Behind the impeller of our axial water pump the stream still turns. This part straightens it, and with its four fellows holds the hub in the casing. Two pumps per machine make ten vanes, or 500 a year.

The hub is a cylinder 100 mm in diameter and 112 long; the casing's bore is 190 mm. Take the hub's impeller end as datum. The water arrives there at 40 degrees to the axis, at 100 L/s, and should leave along the axis.

The hub carries the oil motor, whose torque reaction reaches 38 N m. The impeller's thrust adds about 1.3 kN along the axis, shared by the five. Dirty flood water, with sand.

A curved vane would need a press tool. Two plain bends of 20 degrees turn the flow through the same 40 degrees, so I laser-cut the blank from 4 mm stainless 304 and bend it on a brake. It stands in sandy water and is welded to hub and casing.

It begins 9 mm from the hub's impeller end, slanted to meet the stream, and ends in a straight stretch 50 mm long that points down the axis. Overall it is 99 mm long, so it stays on the hub.

The slanted end lies 29 mm aside of the vane's own plane. There, hub and bore curve away, so both edges are drawn inward to follow them and leave a small gap for welding.

Strength is easy: 38 N m over five vanes is 152 N each at the hub. On 45 mm of span that bends the section with about 26 MPa.

CAD program (build123d, mm):

```python
"""Guide vane. Stands between the hub and the casing. Its inlet meets the impeller's swirl at 40 degrees and turns it straight.

The z axis is the pump's axis. The hub's impeller end lies at z = -64, and the stream runs toward -z.
"""

from math import atan2, degrees, sqrt, tan
from build123d import *

WALL_T = 4
CASING_BORE = 190
HUB_D = 100


def rim_of(facet):
    return list(zip(facet, facet[1:] + facet[:1]))


def normal(facet):
    return sum((Vector(a).cross(Vector(b)) for a, b in rim_of(facet)), Vector()).normalized()


def set_back(facet, backs):
    """A flat outline with each edge moved inward by its own amount."""
    n = normal(facet)
    lines = [(a + n.cross((b - a).normalized()) * back, (b - a).normalized()) for (a, b), back in zip(rim_of(facet), backs)]
    return [p + u * ((q - p).cross(v).dot(n) / u.cross(v).dot(n)) for (p, u), (q, v) in zip(lines[-1:] + lines, lines)]


def folded(t, facets, inside, butts=(), radius=1):
    """Sheet metal from its outer facets; the inside radius is given in thicknesses.

    Each facet is bent from the first earlier one with which it shares an edge; other shared edges are corner seams.
    inside is a point behind the first facet. Edges that lie on a facet in butts stop at that plate's back, for a weld.
    """
    facets, bends = [[Vector(p) for p in facet] for facet in facets], []
    has = lambda facet, a, b: any(a == p and b == q for p, q in rim_of(facet))
    if normal(facets[0]).dot(Vector(inside) - facets[0][0]) > 0:
        facets[0].reverse()
    for k, facet in enumerate(facets[1:], 1):
        parent, a, b = next((j, a, b) for j in range(k) for a, b in rim_of(facets[j]) if has(facet, a, b) or has(facet, b, a))
        if has(facet, a, b):
            facet.reverse()
        bends.append((parent, k, a, b))

    def turn(one, other, a, b):
        return atan2(normal(one).cross(normal(other)).dot((b - a).normalized()), normal(one).dot(normal(other)))

    def back(k, a, b):
        for j, other in enumerate(facets):
            if has(other, b, a):
                half = tan(turn(facets[k], other, a, b) / 2)
                return max((radius + 1) * half, -radius * half) * t if any({j, k} == {m, n} for m, n, *_ in bends) else max(half, 0) * t + 0.2
        inward = normal(facets[k]).cross((b - a).normalized())
        for other in butts:
            n, middle = normal(other), sum(map(Vector, other), Vector()) / len(other)
            if max(abs((p - middle).dot(n)) for p in (a, b)) < 0.01:
                sine, cosine = abs(inward.dot(n)), sqrt(max(1 - inward.dot(n) ** 2, 0))
                return t * sine if inward.dot(n) * normal(facets[k]).dot(n) < 1e-6 else t * (1 + cosine) / sine
        return 0

    flats = [set_back(f, [back(k, a, b) for a, b in rim_of(f)]) for k, f in enumerate(facets)]
    solids = [Solid.extrude(Face(Wire.make_polygon(f)), normal(f) * -t) for f in flats]
    for j, k, a, b in bends:
        along, n, angle = (b - a).normalized(), normal(facets[j]), turn(facets[j], facets[k], a, b)
        ends = [[(flats[m][facets[m].index(p)] - a).dot(along) for m in (j, k)] for p in (a, b)]
        relief = [t / 2 * (sum(p in facet for facet in facets) > 2) for p in (a, b)]
        start, end = max(ends[0]) + relief[0], min(ends[1]) - relief[1]
        root = flats[j][facets[j].index(a)] + along * (start - ends[0][0])
        strip = Face(Wire.make_polygon([root, root + along * (end - start), root + along * (end - start) - n * t, root - n * t]))
        axis = Axis(root - n * (radius + 1) * t, along) if angle > 0 else Axis(root + n * radius * t, -along)
        solids.append(Solid.revolve(strip, abs(degrees(angle)), axis))
    add(solids)


VANE_LINE = [(0, -172), (0, -122), (-9, -97), (-29, -73)]  # across and along the shaft: bent twice by 20 degrees

half = WALL_T / 2
inner = [(sqrt((HUB_D / 2) ** 2 - min(y + half, 0) ** 2) + 0.02 + 1.3 * bool(y), y + half, z) for y, z in VANE_LINE]
outer = [(sqrt((CASING_BORE / 2 - 0.05) ** 2 - (y - half) ** 2), y + half, z) for y, z in VANE_LINE]
with BuildPart() as part:
    folded(WALL_T, [list(corners) for corners in zip(inner, outer, outer[1:], inner[1:])], (HUB_D, -HUB_D, 0))

result = part.part
```
